A pair of arms swings by a few degrees on two ball bearings with 5 mm bore, and this axle joins them. Counted from the middle, the bearings' outer faces stand at ±30 mm with a tube between their inner rings; 3.5 mm spacers follow, then the arms, whose clamping floors run from ±33.5 to ±36.5 mm with a Ø5 hole and take an M3 screw with washer from outside. Arms, spacers, inner rings and tube must be drawn together into one stack without play, the axle must slip in by hand, and it carries about 20 N in a dry room; the run is 40 a year.

Play here would show directly at the tool, so the screws must clamp the stack and not the axle's own ends. The stack measures 73 mm over the arms' floors. The axle is 72.6 mm long, so 0.2 mm stays free under each washer and the screws pull on the arms.

It is made from stainless steel 303, which needs no coating that would change the fit. The ends are chamfered and tapped M3, 7 mm deep, and the bar is then ground centreless to Ø4.99. That is 0.01 mm under the bearings' nominal bore: close enough to guide, loose enough to push in by hand.

The load is no concern. With 10 N on each arm, 7.5 mm outside the bearing's middle, the bending stress is 75 N·mm / 10.7 mm³ = 7 MPa, even where the thread hollows the axle.

The model, in FreeCAD:

```python
"""Arm axle."""

import FreeCAD as App
import Part
from FreeCAD import Vector

PITCH = {2: 0.4, 2.5: 0.45, 3: 0.5, 4: 0.7, 5: 0.8, 6: 1}
ARM_IN, ARM_T = 33.5, 6
ARM_MID = ARM_IN + ARM_T / 2
AXLE_HALF = ARM_MID - 0.2  # short, so that its screws draw arms, spacers and inner rings together
AXLE_D = 5
AXLE_FIT = AXLE_D - 0.01  # ground to IT5; the axle slips through the fitted bearings
Z = Vector(0, 0, 1)
BOTH = (-1, 1)


def tap(shape, size, depth, way, mouth):
    """Blind threads; the core drill goes three pitches deeper."""
    thread = Part.makeCylinder(size / 2, depth, mouth, way)
    core = Part.makeCylinder((size - PITCH[size]) / 2, depth + 3 * PITCH[size], mouth, way)
    return shape.cut(thread).cut(core)


def turned(*rows):
    """Revolves rows of (diameter, z) about the z axis."""
    points = [Vector(0, 0, rows[0][1]), *(Vector(d / 2, 0, z) for d, z in rows), Vector(0, 0, rows[-1][1])]
    section = Part.Face(Part.makePolygon(points + points[:1]))
    return section.revolve(Vector(0, 0, 0), Z, 360)


axle = turned((AXLE_D - 0.4, -AXLE_HALF), (AXLE_FIT, 0.3 - AXLE_HALF), (AXLE_FIT, AXLE_HALF - 0.3), (AXLE_D - 0.4, AXLE_HALF))
for side in BOTH:
    axle = tap(axle, 3, 7, Z * -side, Vector(0, 0, side * AXLE_HALF))

result = axle
Part.show(result)
```
